This part closes the rod end of a hydraulic vise cylinder, guides the rod and centres the cylinder on the saw's bed.

All distances are from the bed's end face, on the cylinder's axis. The bed has a 40 mm hole through its end wall. Outside it, the cylinder tube, bore 50 and outside 60 mm, ends 5 mm short of the face. A flange welded round the tube reaches the face and is screwed to it; its bore is 60.2 mm. Inside the tube, an oil port of 6 mm is centred 45 mm from the face, and the piston comes to within 50 mm.

The rod, nominally 28 mm in diameter, is ground to 27.91 mm and then chromed. It moves 305 mm at 50 mm/s. Seals: rod U-cup 28 x 35 x 5, press-in wiper 28 x 36 x 5, and an O-ring of 2 mm section in the tube. Oil pressure reaches 40 bar; coolant and chips lie outside. 300 a year.

Oil pushes the gland toward the bed with 4 N/mm² x 1,348 mm², the ring between tube bore and rod: 5.4 kN. I let the bed take that directly. A collar, 59 mm across and 5 thick, fills the gap between tube and bed, so the gland needs no thread or screws of its own. It bears on about 1,480 mm², at 3.7 N/mm².

The body fits the tube with 0.05 mm of play and ends 38 mm from the bed, which leaves the oil port open by 4 mm. An 8 mm nose fits the bed's hole and centres the cylinder.

It is turned from continuously cast iron bar, on which the chromed rod can run without a bush. Between rod seal and wiper there are 28 mm of plain guiding bore. Its diameter is 28 mm too: with 0.02 mm of chrome the rod measures 27.95 mm, which leaves 0.05 mm of play. Bore, body and seal grooves are cut in one chucking, so they share an axis. The O-ring's groove, 46.9 mm at its floor, squeezes the ring by 0.45 mm.

The part in CadQuery (millimetres):

```python
"""Vise gland. Its collar is held between the tube's end and the bed."""

import cadquery as cq

VISE_TUBE = 60
VISE_BORE = 50
VISE_ROD = 28
VISE_SPIGOT = 40
VISE_COLLAR = 5
VISE_GLAND_L = 38
VISE_NOSE = 8
WIPER_H = 5


def stepped(start, *steps, lead=1):
    """A shaft along z of steps (diameter, end), chamfered at both ends."""
    ends = [start, *(z for _, z in steps)]
    side = [(d / 2, z) for (d, _), a, b in zip(steps, ends, ends[1:]) for z in (a, b)]
    (r0, z0), (r1, z1) = side[0], side[-1]
    profile = [(0, z0), (r0 - lead, z0), (r0, z0 + lead), *side[1:-1], (r1, z1 - lead), (r1 - lead, z1), (0, z1)]
    return cq.Workplane("XZ").polyline(profile).close().revolve(360, (0, 0, 0), (0, 1, 0))


def ring_groove(mouth, floor, levels):
    """About z, from one diameter to the other."""
    start, end = levels
    return (
        cq.Workplane("XY", origin=(0, 0, start))
        .circle(max(mouth, floor) / 2)
        .circle(min(mouth, floor) / 2)
        .extrude(end - start)
    )


def about(middle, size):
    return middle - size / 2, middle + size / 2


VISE_SEAL_D, VISE_SEAL_H = 35, 5
VISE_SEAL_Z = -30
VISE_RING_Z = -VISE_GLAND_L / 2
VISE_GLAND_GROOVES = (VISE_BORE, VISE_BORE - 3.1, about(VISE_RING_Z, 2.7)), (VISE_ROD, VISE_SEAL_D, (VISE_SEAL_Z - 0.3, VISE_SEAL_Z + VISE_SEAL_H))

body, collar, nose = VISE_BORE - 0.05, VISE_TUBE - 1, VISE_SPIGOT - 0.05
gland = (
    stepped(-VISE_GLAND_L, (body, -VISE_COLLAR), (collar, 0), (nose, VISE_NOSE), lead=0.5)
    .faces(">Z")
    .workplane()
    .cboreHole(VISE_ROD, VISE_ROD + 8, WIPER_H)
)
for groove in VISE_GLAND_GROOVES:
    gland = gland.cut(ring_groove(*groove))

result = gland
```
